- Purpose: carries the left rear corner of a manned multirotor on its unsprung skid.
- Datum: middle of the leg's top end, on the underside of the truss. The foot meets the ground 291 mm lower, 365 mm outboard and 47 mm forward.
- Above it are the lower rail, 8 to 28 mm outboard of the datum, and a cross tube 30 mm wide that runs inboard from the rail. Their undersides are flush.
- The runner, a round tube of 22 mm, butts on the front face with its centre 11 mm above the ground.
- A brace from the truss pushes on a channel-shaped shoe over the upper face, 225 mm down the leg. The shoe is 25.2 mm wide inside and 56 long, with three 4 mm rivets at 18 mm pitch in each flank.
- Landing at 3 g: 1.15 kN upward at a foot that is free to slide.
- Two a year; wet grass.

From the foot to the brace the load has a lever of 190 mm, so the leg bends with 1.15 kN × 0.19 m = 218 N m. A 25 × 35 × 3 tube in 6061-T6, with its 35 mm side in the plane of the splay, has 2,900 mm³ and sees 75 MPa. Sideways bending from the leg's forward lean, and the thrust along it, add 12 MPa, which makes 87. I reckon with 108, which allows for a foot that takes nearly a quarter more than its share. The brace pushes off the leg's axis, but that only relieves the leg above the shoe.

The tube yields at 240 MPa where it is not welded, but at only 110 beside a weld. So the shoe is riveted. Its six 4.1 mm holes lie on the neutral axis of the two flanks, where this bending puts no stress. They are drilled through the shoe's flanks, 207, 225 and 243 mm down the leg, once the frame is welded.

The top is sawn parallel to the rail. The slanting cut is 56 mm long, which reaches from the rail's outer edge to well under the cross tube, so the leg is welded to both. The foot is sawn level with the ground.

The part in FreeCAD (millimetres):

```python
"""Left rear leg.

Its points are laid out in the craft's frame: x aft, y to the right, z up from the ground.
The solid has its origin at the datum, with z down the leg, x aft and y out of the upper face.
"""

import math
import FreeCAD as App
import Part
from FreeCAD import Vector

TUBE = (20, 20, 2)
HALF = TUBE[0] / 2
LOW_Z, LOW_ANGLE = 315, -1.5  # lower rail at x = 0
LEG, RUNNER_TUBE = (25, 35, 3), (22, None, 4)
SKID_Y, LEG_TOP_Y = 548, 197
REAR_FOOT_X = 490
REAR_LEG_X = 535
BRACE_DOWN_LEG = 225  # middle of the brace's shoe
RIVET_HOLE, RIVET_PITCH = 4.1, 18
Z = Vector(0, 0, 1)
SIDES = (-1, 1)


def slant(angle):
    """The direction that rises aft by this angle."""
    return Vector(math.cos(math.radians(angle)), 0, math.sin(math.radians(angle)))


LOW_WAY = slant(LOW_ANGLE)
LOW_UP = slant(LOW_ANGLE + 90)

# Its upper face lies in line with the lower rail; the foot is cut level with the runner's underside.
start = Vector(REAR_LEG_X, -LEG_TOP_Y, LOW_Z + (REAR_LEG_X * LOW_WAY.z - HALF) / LOW_WAY.x)
foot = Vector(REAR_FOOT_X, -SKID_Y, RUNNER_TUBE[0] / 2)
line = (foot - start) * (start.z / (start.z - foot.z))
length = line.Length
axis = line / length
x_dir = LOW_WAY - axis * LOW_WAY.dot(axis)
x_dir.normalize()
y_dir = axis.cross(x_dir)


def own(direction):
    """A direction of the craft's frame in the leg's own frame."""
    return Vector(direction.dot(x_dir), direction.dot(y_dir), direction.dot(axis))


width, depth, wall = LEG
spare = 2 * depth


def waste(z, out):
    """The block beyond an end face that crosses the centre line at z and faces out."""
    block = Part.makeBox(4 * spare, 4 * spare, 2 * spare, Vector(-2 * spare, -2 * spare, 0))
    place = App.Placement(Vector(0, 0, z), App.Rotation(Z, out))
    return block.transformed(place.toMatrix())


full = length + 2 * spare
tube = Part.makeBox(width, depth, full, Vector(-width / 2, -depth / 2, -spare))
bore = Part.makeBox(
    width - 2 * wall, depth - 2 * wall, full, Vector(wall - width / 2, wall - depth / 2, -spare)
)
tube = tube.cut(bore)
tube = tube.cut(waste(0, own(LOW_UP)))
tube = tube.cut(waste(length, own(-Z)))

for side in SIDES:  # the shoe's rivets, on the neutral axis of each flank; drilled through the shoe after welding
    for k in (-1, 0, 1):
        mouth = Vector(side * width / 2, 0, BRACE_DOWN_LEG + k * RIVET_PITCH)
        tube = tube.cut(Part.makeCylinder(RIVET_HOLE / 2, wall + 4, mouth, Vector(-side, 0, 0)))

result = tube
Part.show(result)
```
